This cover keeps rain and sun off the electronics at the front of a cargo drone and carries its satellite antennas; 100 a year. Heights are from the arms' plane, distances from the craft's centre. The electronics stand on a floor at -24 mm, closed at the back by a sheet bulkhead. The two front corner blocks, with flat tops at 45 mm, lie on the diagonals, each with two M4 threads 272 mm out and 27 mm to either side of the diagonal. The blocks are 88 mm wide. A cross beam joins them, its front face 200 mm ahead and its top at 40 mm, and carries the bulkhead. The thick battery leads rise near the middle, up to 156 mm ahead, and the cover's top must leave them room. Two antennas with M6 studs must stand upright 254 mm out on those diagonals, at least 100 mm up. A receiver with two screw ears, 48 mm apart, hangs 228 mm ahead at 103 mm and needs a clear view through the cover. A folded arm passes 360 mm ahead. Service is from -20 to +50 °C.

The receiver looks through the cover, so metal and carbon are out. White PC-ABS passes its signals, stays tough in frost and heats up less in the sun. It must be a UV-stabilised grade, as plain PC-ABS grows brittle outdoors. A shape with this many features is moulded in one piece with 2.5 mm walls. The sill of the front bay is cored out from below to the same 2.5 mm: left solid, it would be about 5 mm thick, twice the wall, and would show sink marks.

The shell reaches 351 mm ahead, short of the folded arm. A dome rises to 116 mm over the receiver, with two bosses for its self-tapping screws.

Two hollow posts stand on the corner blocks and lift the antennas to 113 mm, about 360 mm apart. Each post's foot is 3 mm thick and takes the two M4 screws, so the same four screws hold shell and antennas. Sloping shoulders blend the posts into the cheeks.

The back and the foot stay open, for the mould's core and for the bulkhead and floor that close them. The open edges lean 3°, so that the mould's halves shut on each other without rubbing. Main inside corners have 1.3 mm radii. The front bay and the cheek panels are styling.

CAD program (CadQuery, mm):

```python
"""Nose shell."""

import math
import cadquery as cq

BEARINGS = (225, 315, 45, 135)  # of the arms: front left, front right, rear right, rear left
BEAM_AT = 185
BEAM_W = 30
ROOT, BLOCK_W, BLOCK_H, BLOCK_BACK = 284, 88, 90, 229
POST_SCREWS = [(272, v) for v in (-27, 27)]
FLOOR_Z = -24
SHELL_WALL, SHELL_BACK, SHELL_FOOT, SHELL_EDGE, SPINE_STEP = 2.5, -150, FLOOR_Z, 6, 4
NOSE_CROWN = [((0, -150, 110), (90, -150, 110), (0, -205, 106)), ((0, -205, 106), (88, -205, 106), (0, -308, 69)), ((0, -308, 69), (80, -308, 69), (0, -351, 47)), ((0, -351, 47), (80, -351, 47), (0, -335, -24))]
NOSE_FLANK = ((93, -150, 110), (78, -351, 47), (81, -335, -24))
NOSE_CHEEKS = [((70, -351, 47), (68, -335, -24), (147, -320, 38)), ((84, -150, 110), (82, -205, 106), (150, -205, 72)), ((82, -205, 106), (74, -308, 69), (148, -284, 58)),
               ((74, -308, 69), (70, -351, 47), (147, -320, 38)), ((145, -320, 30), (150, -304, -24), (165, -225, 30)), ((146, -300, 52), (150, -205, 74), (167, -225, 46)), ((168, -150, 0), (167, -225, 0), (166, -225, 42))]
NOSE_BAY, BAY_BACK = (60, -20, 24), ((0, -338, 24), (60, -338, 24), (0, -310, -13))  # half width, sill and lintel; back wall
CHEEK_PANEL, PANEL_DEPTH = (94, 134, -60, 13), 6
SPINE_BROW = [((0, -351, 47), (80, -351, 47), (0, -343, 33)), ((0, -343, 33), (80, -343, 33), (0, -335, -24))]
CHEEK_BROW = [((70, -351, 47), (147, -320, 38), (69, -343, 33)), ((69, -343, 33), (68, -335, -24), (147, -312, 24))]
SHOULDER, SHOULDER_H, SHOULDER_SLOPE = (125, 204, -204, -155), 26, 20  # blends each antenna post into its cheek
DOME_AT, DOME_D, DOME_TOP, GNSS_Z, GNSS_EARS = (0, -228), 72, 116, 103, 24
POST_AT = 254
POST_H = 68
POST_FOOT = 3
DRAFT = 1.5
SHELL_ROOT, POST_ROOT, BOSS_ROOT = 1.3, 1, 0.8  # radii of the inside corners
SHUT_OFF = 3  # the lean of the open edges, beside which the mould's halves shut on each other
CLEAR = {3: 3.4, 4: 4.5, 5: 5.5, 6: 6.6, 8: 9}
BOTH = (-1, 1)


def outline(base, *corners):
    """A closed wire on a workplane through corners (x, y), or (x, y, radius) where they are rounded."""
    marks = []
    for before, corner, after in zip((corners[-1], *corners), corners, (*corners[1:], corners[0])):
        at, radius = cq.Vector(*corner[:2]), corner[2] if len(corner) > 2 else 0
        back, on = (cq.Vector(*before[:2]) - at).normalized(), (cq.Vector(*after[:2]) - at).normalized()
        half = back.getAngle(on) / 2
        leg = radius / math.tan(half)
        marks.append((at + back * leg, at + (back + on).normalized() * (radius / math.sin(half) - radius) if radius else None, at + on * leg))
    last = marks[-1][2]
    profile = base.moveTo(last.x, last.y)
    for start, middle, end in marks:
        if (start - last).Length > 1e-6:
            profile = profile.lineTo(start.x, start.y)
        if middle is not None:
            profile = profile.threePointArc((middle.x, middle.y), (end.x, end.y))
        last = end
    return profile.close()


def rect(base, x0, x1, y0, y1, radius):
    return outline(base, (x0, y0, radius), (x1, y0, radius), (x1, y1, radius), (x0, y1, radius))


def block(x0, x1, y0, y1, z0, z1):
    return cq.Workplane(origin=(x0, y0, z0)).box(x1 - x0, y1 - y0, z1 - z0, centered=False)


def spin(base, *profile):
    """Revolves a profile of (radius, z) about z."""
    return outline(base, *profile).revolve(360, (0, 0, 0), (0, 1, 0))


def notches(body, least=30):
    """Its sharp inside corners: the edges at which the skin turns by that many degrees or more."""
    solid = body.solids().val()

    def sharp(edge):
        at = edge.positionAt(0.5)
        sides = [face.normalAt(at) for face in edge.ancestors(solid, "Face").Faces()]
        if math.degrees(sides[0].getAngle(sides[-1])) <= least:
            return False
        # above one side and below the other there is material only in an inside corner
        return solid.isInside(at + (sides[0] - sides[-1]) * 0.02)

    return body.edges().filter(sharp)


def seams(body, before, tool):
    """The edges at which the skins of a former body and a tool meet."""
    old = cq.Compound.makeCompound(before.edges().vals() + tool.edges().vals())
    return body.edges().filter(lambda edge: old.distance(cq.Vertex.makeVertex(*edge.positionAt(0.5).toTuple())) > 1e-3)


BEAM_FACE = -BEAM_AT - BEAM_W / 2


def facet(points, side=1, depth=0):
    """The plane through three points, facing out of the shell, sunk by a depth."""
    a, b, c = [cq.Vector(side * x, y, z) for x, y, z in points]
    normal = (b - a).cross(c - a).normalized()
    normal = normal * math.copysign(1, normal.dot(a - cq.Vector(0, -200, 20)))
    return cq.Plane(a - normal * depth, cq.Vector(0, 0, 1).cross(normal), normal)


def ahead(plane):
    """All that lies before a plane."""
    return cq.Workplane(plane).rect(1200, 1200).extrude(600)


def faceted(facets, wall, sunk=0):
    """The solid inside the facets and their mirrored twins, with round edges, less a wall; it runs on past the shell's open back and foot."""
    hull = block(-200, 200, -400, SHELL_BACK + 20, SHELL_FOOT - 20, 150)
    for points in facets:
        for s in BOTH if points[0][0] else [1]:
            hull = hull.cut(ahead(facet(points, s, SHELL_EDGE + sunk)))
    skins = hull.solids().val().shell([], SHELL_EDGE - wall).Shells()
    return cq.Workplane(obj=cq.Solid.makeSolid(max(skins, key=lambda skin: skin.Area())))


def recess(window, front, floor, radius):
    """The room of a window along y, from that y to a round-edged floor."""
    room = rect(cq.Workplane("XZ", origin=(0, front, 0)), *window).extrude(-55, taper=3)
    return room.intersect(ahead(floor)).faces(cq.selectors.ParallelDirSelector(floor.zDir)).edges().fillet(radius)


def under_brow(hull, brow, depth):
    """Takes off what lies before both facets of a brow, sunk by a depth."""
    for s in BOTH if brow[0][0][0] else [1]:
        chip = block(-200, 200, -400, -280, SHELL_FOOT - 30, 60)
        for points in brow:
            chip = chip.intersect(ahead(facet(points, s, depth)))
        hull = hull.cut(chip)
    return hull


def at_post(body, bearing):
    """Moves a body from the origin to the foot of an antenna post."""
    return body.translate((POST_AT, 0, BLOCK_H / 2)).rotate((0, 0, 0), (0, 0, 1), bearing)


def nose_body(wall):
    """A raised spine between two cheeks, with a dome on top, a brow and a bay in front, a sunk panel in each cheek and a post for each antenna."""
    r, (near, far, low, high), (half, sill, lintel) = DOME_D / 2 - wall, CHEEK_PANEL, NOSE_BAY
    cheeks = under_brow(faceted(NOSE_CROWN + NOSE_CHEEKS, wall, SPINE_STEP), CHEEK_BROW, SPINE_STEP + wall)
    panels = [recess((*sorted((s * (near - wall), s * (far + wall))), low, high + wall, 6 + wall), -338, facet(CHEEK_BROW[1], s, SPINE_STEP + PANEL_DEPTH + wall), SHELL_ROOT + wall) for s in BOTH]
    bay = recess((-half - wall, half + wall, sill - wall, lintel + wall, 4 + wall), -350, facet(BAY_BACK, depth=wall), SHELL_ROOT)

    spine = under_brow(faceted([*NOSE_CROWN, NOSE_FLANK], wall), SPINE_BROW, 1.1 * wall)
    nose = under_brow(cheeks, SPINE_BROW, SPINE_STEP + wall).union(spine)
    nose = nose.intersect(block(-200, 200, -400, SHELL_BACK + 10 + wall, SHELL_FOOT - 2 * wall, 150))
    if not wall:
        nose = notches(nose).fillet(SHELL_ROOT)
    for window in (*panels, bay):
        before, nose = nose, nose.cut(window)
        if wall:
            nose = seams(nose, before, window).filter(lambda edge: edge.positionAt(0.5).z > SHELL_FOOT - wall).fillet(SHELL_ROOT)

    dome = spin(cq.Workplane("XZ", origin=(*DOME_AT, 0)), (0, 70), (r + 5, 70), (r - 4, DOME_TOP - wall, 8 - wall), (0, DOME_TOP - wall))
    before, nose = nose, nose.union(dome)
    nose = seams(nose, before, dome).fillet(SHELL_ROOT + wall)

    for s, bearing in zip(BOTH, BEARINGS[:2]):
        shoulder = rect(
            cq.Workplane(origin=(0, 0, BLOCK_H / 2)),
            *sorted(s * x for x in (SHOULDER[0], SHOULDER[1] - 1.1 * wall)), SHOULDER[2] + 1.1 * wall, SHOULDER[3] - 1.1 * wall, 18 - wall,
        ).extrude(SHOULDER_H - wall, taper=SHOULDER_SLOPE)
        post = spin(cq.Workplane("XZ"), (0, -wall), (28.3 - wall, -wall), (28.2 - wall, POST_FOOT - 1), (21 - wall, 18 - wall / 3, 20), (17 - wall, POST_H - wall, 4 - wall), (0, POST_H - wall))
        nose = nose.union(shoulder).union(at_post(post, bearing))
        if not wall:
            foot = outline(cq.Workplane(), (-30, -28, 14), (29, -40, 6), (29, 40, 6), (-30, 28, 14)).extrude(POST_FOOT)
            nose = nose.union(at_post(foot, bearing))
    if not wall:
        nose = notches(nose).filter(lambda edge: abs(edge.positionAt(0.5).x) > SHOULDER[0] and edge.positionAt(0.5).z > BLOCK_H / 2 + 1).fillet(POST_ROOT)
    return nose


def frame_room():
    """What a shell leaves free for the frame and the leads, and all behind it."""
    lean = math.tan(math.radians(SHUT_OFF))
    low, high, spread = -BLOCK_H, DOME_TOP + 4, 2 * BLOCK_H * lean
    back = [(SHELL_BACK - 1 + (z - BLOCK_H / 2) * lean, z) for z in (high, low)]
    room = cq.Workplane("YZ").polyline([*back, (-90, low), (-90, high)]).close().extrude(300, both=True)
    front, rear = BEAM_FACE - 1, -100
    room = room.union(cq.Workplane(origin=(0, (front + rear) / 2, -BLOCK_H / 2)).rect(280 + spread, rear - front + spread).extrude(BLOCK_H, taper=SHUT_OFF))
    near, far = BLOCK_BACK - 40, ROOT + 30
    arm = cq.Workplane(origin=((near + far) / 2, 0, -BLOCK_H / 2)).rect(far - near + spread, BLOCK_W + 2 + spread).extrude(BLOCK_H, taper=SHUT_OFF)
    for bearing in BEARINGS[:2]:
        room = room.union(arm.rotate((0, 0, 0), (0, 0, 1), bearing))
    return room


def open_shell(body):
    gap = outline(cq.Workplane(origin=(0, 0, 60)), (76, SHELL_BACK + 3), (60, -173, 6), (-60, -173, 6), (-76, SHELL_BACK + 3)).extrude(90)
    return body.intersect(block(-250, 250, -400, -100, SHELL_FOOT, 150)).cut(frame_room()).cut(gap)


gnss = [(DOME_AT[0] + s * GNSS_EARS, DOME_AT[1]) for s in BOTH]
shell = open_shell(nose_body(0).cut(nose_body(SHELL_WALL)))
shell = notches(shell).filter(lambda edge: edge.positionAt(0.5).y < BAY_BACK[2][1] + 20 or edge.positionAt(0.5).z > BLOCK_H / 2 + POST_FOOT).fillet(SHELL_ROOT)

shell = shell.union(cq.Workplane(origin=(0, 0, DOME_TOP - 1.5)).pushPoints(gnss).circle(6 / 2).extrude(GNSS_Z + 1.5 - DOME_TOP, taper=DRAFT))
shell = notches(shell).filter(lambda edge: GNSS_Z <= edge.positionAt(0.5).z <= DOME_TOP).fillet(BOSS_ROOT)
shell = shell.cut(cq.Workplane(origin=(0, 0, GNSS_Z)).pushPoints(gnss).circle(2.4 / 2).extrude(DOME_TOP - SHELL_WALL - GNSS_Z, taper=0.5))

for bearing in BEARINGS[:2]:
    shell = shell.cut(at_post(cq.Workplane().circle(CLEAR[6] / 2).extrude(POST_H), bearing))
    shell = shell.cut(at_post(cq.Workplane().pushPoints([(r - POST_AT, v) for r, v in POST_SCREWS]).circle(CLEAR[4] / 2).extrude(POST_FOOT), bearing))

result = shell
```
